A raised frame surrounds the loading opening of a laboratory instrument, and this piece is its lower member. The datum is the middle of the opening's lower edge, on the steel skin. The opening is 616 mm wide. Side members, 37 mm wide and 30 mm thick, come down to 20 mm above the datum. They have a step 17 mm wide and 4 mm deep along the opening for a sealing strip. A trim panel ends 53 mm below the datum. Screws come through the 1.5 mm skin at ±105 and ±315 mm, 23 mm below. A hand grip with M4 threads at ±48 mm sits 34 mm below. Two switches, 6 mm across and 25 mm long, stand square to the skin at ±326.5 mm, 5 mm above, and sense magnets in the cover. The shut cover rests here with under 70 N. 120 a year.

I make the sill a shallow U, 690 mm wide, that includes both lower corners of the opening. The joints to the side members then fall on straight sections, 20 mm above the edge, where they are easy to bond and dress. ABS routed from plate suits 120 a year, bonds with solvent cement and takes paint.

Thickness and step follow the side members: 30 mm, with a rebate 4 mm deep that runs 15 mm below the opening. The inner corners have a 16 mm radius. The lower edge stops 1 mm short of the trim panel and leaves an even seam.

All fixings enter from behind. Four 2.7 mm pilot holes take thread-forming screws. The grip's screws sit in 8 mm counterbores. The switch holes are blind, 22 mm deep, so at least 4 mm of plastic covers the switch and nothing shows in front.

The part in build123d (millimetres):

```python
"""Surround sill, drawn flat: x to the right, y up the skin, z out from its face. The middle of the opening's lower edge is at (0, 135, 0)."""

from dataclasses import dataclass, replace
from math import cos, hypot, radians, sin
from build123d import *

RIGHT = (1, 0, 0)
FORE = (0, -1, 0)
AFT = (0, 1, 0)
DOWN = (0, 0, -1)
CUT = Mode.SUBTRACT
HANGING = (Align.CENTER, Align.CENTER, Align.MAX)
PITCH = {2.5: 0.45, 3: 0.5, 4: 0.7, 5: 0.8, 6: 1, 8: 1.25, 12: 1.75}
CLEARANCE = {2.5: 2.9, 3: 3.4, 3.5: 3.9, 4: 4.5, 5: 5.5, 6: 6.6, 12: 13}
COUNTERBORE = {2.5: 5, 3: 6, 4: 8, 5: 10, 6: 11}
CAP = "ISO4762"
SUNK = "ISO10642"
TAPPING = "TAPPING"
SUNK_TAPPING = "WOOD"
DOWEL = "ISO2338"
FORMING = (TAPPING, SUNK_TAPPING)
SUNK_HEADS = {SUNK: 2.24, SUNK_TAPPING: 2}  # head diameter over d
PILOT_HOLE = 2.7  # for the 3.5 thread-forming screw in ABS
LEAD_IN = 0.4


def grid(us, vs):
    return [(u, v) for u in us for v in vs]


def row(middle, pitch, count):
    return [middle + pitch * (k - (count - 1) / 2) for k in range(count)]


def both(half):
    return (-half, half)


def facing(point, way):
    """The place at a point whose z axis looks along way."""
    return Plane(point, z_dir=way).location


@dataclass(frozen=True)
class Screws:
    """Like screws: each bears at one of the points, its head looks along way, and it passes grip before its thread.

    Of a dowel, the point is its free end, and grip is what stands out of its seat.
    """
    kind: str
    d: float
    length: float
    grip: float
    way: tuple
    points: list

    @property
    def name(self):
        return f"{self.kind} {'' if self.kind in (*FORMING, DOWEL) else 'M'}{self.d:g}x{self.length:g}"

    def at(self, depth=0):
        return [facing(Vector(p) - Vector(self.way) * depth, self.way) for p in self.points]

    def moved(self, place):
        turn = Location((0, 0, 0), place.orientation)
        return replace(self, way=tuple((turn * Pos(self.way)).position), points=[tuple((place * Pos(p)).position) for p in self.points])


BOTTOM = 38
TOP = 550
LEAN = 5
SHEET = 1.5
FRONT = Plane((0, 0, BOTTOM), x_dir=RIGHT, z_dir=(0, -cos(radians(LEAN)), sin(radians(LEAN))))  # x, up the slope, out
DOOR_W, DOOR_T, OPENING_W, OPENING_R, OPENING_Y = 690, 30, 616, 16, 391
REBATE_W, REBATE_T, REBATE_END, REBATE_R = 650, 4, 15, 18
SILL_H, STUB = 52, 20  # a bar's height under the opening; how far it runs on round the corner
STILE_X = (DOOR_W + OPENING_W) / 4
APRON_VS = (40.5, 82)
SEAM = 1
SEAM_R = 1.5
HOOD_CORNER_R = 5


@dataclass(frozen=True)
class Door:
    """A stepped frame that wraps front and top: its stand-off from the skin, its lower edge and its rear edge."""
    off: float
    foot: float
    back: float


SURROUND, HOOD = Door(0, APRON_VS[1] + SEAM, 455), Door(DOOR_T + 1, 111, 477)
HANDLE_V = 18
DOWEL_D, DOWEL_L = 8, 40
REED_SPOTS, REED, MAGNET = grid(both(STILE_X), [140]), (6, 25), (8, 3)  # a hood switch in each upturned end of the sill
OFF_FRONT = FRONT.location.inverse()
FRONT_IN = FRONT.offset(-SHEET).location
SILL_SCREWS = Screws(TAPPING, 3.5, 13, SHEET, DOWN, [(x, 112, 0) for x in row(0, 210, 4)]).moved(FRONT_IN)
HANDLE_SCREWS = Screws(CAP, 4, 30, 22, DOWN, [(x, 0, -22) for x in both(48)])


def handle_at(door):
    return FRONT.location * Pos(0, door.foot + HANDLE_V, door.off + DOOR_T)


def panel(us, vs, radius=0, mode=Mode.ADD):
    """A rectangle between these limits, in the sketch that is open."""
    with Locations((sum(us) / 2, sum(vs) / 2)):
        size = abs(us[1] - us[0]), abs(vs[1] - vs[0])
        RectangleRounded(*size, radius, mode=mode) if radius else Rectangle(*size, mode=mode)


def corners(sketch, *spots):
    return [v for v in sketch.vertices() if any(hypot(v.X - u, v.Y - w) < 0.01 for u, w in spots)]


def holes(places, d, depth, lead_in=0):
    """Holes that go in along -z of each place."""
    with Locations(*places):
        Cylinder(d / 2, depth, align=HANGING, mode=CUT)
        if lead_in:
            Cone(d / 2, d / 2 + lead_in, lead_in, align=HANGING, mode=CUT)


def clearance(*sets, counterbore=0):
    """Clearance holes for these screws, with their countersinks, or counterbores of that depth."""
    for s in sets:
        d = CLEARANCE[s.d]
        holes(s.at(), d, s.grip, (SUNK_HEADS[s.kind] * s.d - d) / 2 if s.kind in SUNK_HEADS else 0)
        if counterbore:
            holes(s.at(-counterbore), COUNTERBORE[s.d], counterbore)


def tapped(*sets, through=0):
    """Tapped holes for these screws, blind or through a wall; pilot holes for thread-forming screws."""
    for s in sets:
        if s.kind in FORMING:
            holes(s.at(s.grip), PILOT_HOLE, s.length - s.grip + 2)
        elif through:
            holes(s.at(s.grip), s.d, through)
        else:
            thread = s.length - s.grip + 2 * PITCH[s.d]
            holes(s.at(s.grip), s.d, thread)
            holes(s.at(s.grip), s.d - PITCH[s.d], thread + 2 * PITCH[s.d])


def level(z):
    return Plane.XY.offset(z)


def dowel_places(door, end):
    """Where the hood's bars are dowelled to its sides; z looks out of the bar."""
    mid = door.off + (DOOR_T - REBATE_T) / 2
    if end == "front":
        return [FRONT.location * facing((x, door.foot + SILL_H + STUB, mid), AFT) for x in both(STILE_X)]
    return [facing((x, OPENING_Y - STUB, TOP + mid), FORE) for x in both(STILE_X)]


def door_bar(plane, edge, opening, way, corner_r=0):
    """A cross bar of a door frame with both corners of the opening, which lies that way from it."""
    far = opening + way * 4 * STUB
    with BuildSketch(plane) as outline:
        panel(both(DOOR_W / 2), (edge, opening + way * STUB))
        if corner_r:
            fillet(corners(outline, *grid(both(DOOR_W / 2), [edge])), corner_r)
        panel(both(OPENING_W / 2), (opening, far), OPENING_R, CUT)
    extrude(outline.sketch, DOOR_T)
    with BuildSketch(plane.offset(DOOR_T)) as rebate:
        panel(both(REBATE_W / 2), (opening - way * REBATE_END, far), REBATE_R)
    extrude(rebate.sketch, -REBATE_T, mode=CUT)


door = SURROUND

with BuildPart() as bar:
    door_bar(level(door.off), door.foot, door.foot + SILL_H, 1, HOOD_CORNER_R if door == HOOD else SEAM_R)
    clearance(HANDLE_SCREWS.moved(OFF_FRONT * handle_at(door)), counterbore=DOOR_T - HANDLE_SCREWS.grip)
    spots = [facing((x, v, door.off), DOWN) for x, v in REED_SPOTS]
    if door == SURROUND:
        tapped(SILL_SCREWS.moved(OFF_FRONT))
        holes(spots, REED[0] + 0.1, REED[1] - SHEET - 1.5)
    else:
        holes(spots, MAGNET[0] + 0.1, MAGNET[1])
        holes([OFF_FRONT * p for p in dowel_places(door, "front")], DOWEL_D + 0.1, DOWEL_L / 2, LEAD_IN)

result = bar.part
```
